A 0.33 kg spray pump hangs upright beside one plastic leg of a drone, and this part carries it through vibration, spray and 5 g landings. The leg is 42 mm wide and 15 mm thick and must not be drilled; a bar on its far side is drawn toward this part by two M4 bolts that pass the leg 25.5 mm to either side of its centre. Each bolt runs through a spacer between bar and bracket, 8 mm across and 14.7 mm long, so that the bar squeezes the leg by 0.3 mm and no more. With zero at the centre of the leg's near face, level with the pump's top, the bolts are 19 mm up, and the pump's axis is 34.5 mm out from the face and 4 mm to one side, with four M4 threads, 7 mm deep, on a 40 mm circle at 45 degrees; 200 are made a year.

The pump's 0.33 kg weighs 16 N at 5 g, on a lever of 34.5 mm: 0.56 N m. That is little, but a flat shelf would shake. I fold a channel from 2 mm 5052-H32, which bends without cracking and needs no tool of its own.

The back stands 28 mm high against the leg and has the two clamp holes. At 25.5 mm from the centre, the bolts' 8 mm spacers pass the leg's edge at 21 mm with 0.5 mm to spare, and they keep the bolts from bending the back round the leg. The floor reaches 60 mm out and ends in a lip that rises to 16 mm, so both long edges are stiffened. But these folds run across the lever, and do not keep the pump from nodding: there the floor is still a flat strip, 66 mm wide and 2 mm thick. Its section modulus is 66 x 2² / 6 = 44 mm³, so a 5 g landing puts 560 / 44 = 13 MPa on it, far below the sheet's yield of about 190 MPa. It is strong enough, but its shaking is open: the first pump must be watched on its leg at all rotor speeds up to 3850 rpm, and if it nods, the sheet must be 3 mm thick, which is 3.4 times as stiff. All four pump holes lie on the flat between the bends. Screws go down through the floor into the pump, which hangs beneath. The length of 66 mm leaves 7.5 mm from each clamp hole's centre to the end.

CAD program (build123d, mm):

```python
"""Pump bracket. A channel whose back, at y = 0, is clamped to the leg."""

import math
from build123d import *

CLEAR = {3: 3.4, 4: 4.5, 5: 5.5}       # clearance holes
LEG_XY = 195
LEG_T = 15
PUMP_AT = (191, 153)
PUMP_PCD = 40
BRACKET = (66, 60)
BRACKET_T = 2
BRACKET_BEND = 2
BRACKET_LIP = 16
BRACKET_BACK = 28
BRACKET_BOLT = 25.5
BRACKET_BOLT_Z = 19


def polar(r, angle):
    return r * math.cos(math.radians(angle)), r * math.sin(math.radians(angle))


def bolt_circle(d, count=4, start=45):
    return [polar(d / 2, start + 360 * k / count) for k in range(count)]


PUMP_ON_BRACKET = (PUMP_AT[0] - LEG_XY, PUMP_AT[1] - LEG_XY + LEG_T / 2)
PUMP_SCREWS = [(PUMP_ON_BRACKET[0] + x, PUMP_ON_BRACKET[1] + y) for x, y in bolt_circle(PUMP_PCD)]

length, width = BRACKET
with BuildPart() as bracket:
    with BuildSketch(Plane.YZ) as channel:
        Polygon((0, 0), (0, BRACKET_BACK), (-BRACKET_T, BRACKET_BACK), (-BRACKET_T, BRACKET_T), (BRACKET_T - width, BRACKET_T),
                (BRACKET_T - width, BRACKET_LIP), (-width, BRACKET_LIP), (-width, 0), align=None)
        low = channel.vertices().group_by(Axis.Y)
        fillet(low[1], BRACKET_BEND)
        fillet(channel.vertices().group_by(Axis.Y)[0], BRACKET_BEND + BRACKET_T)
    extrude(amount=length / 2, both=True)
    with Locations(*PUMP_SCREWS):
        Hole(CLEAR[4] / 2)
    with Locations(Plane.XZ):
        with Locations((BRACKET_BOLT, BRACKET_BOLT_Z), (-BRACKET_BOLT, BRACKET_BOLT_Z)):
            Cylinder(CLEAR[4] / 2, 4 * BRACKET_T, mode=Mode.SUBTRACT)

result = bracket.part
```
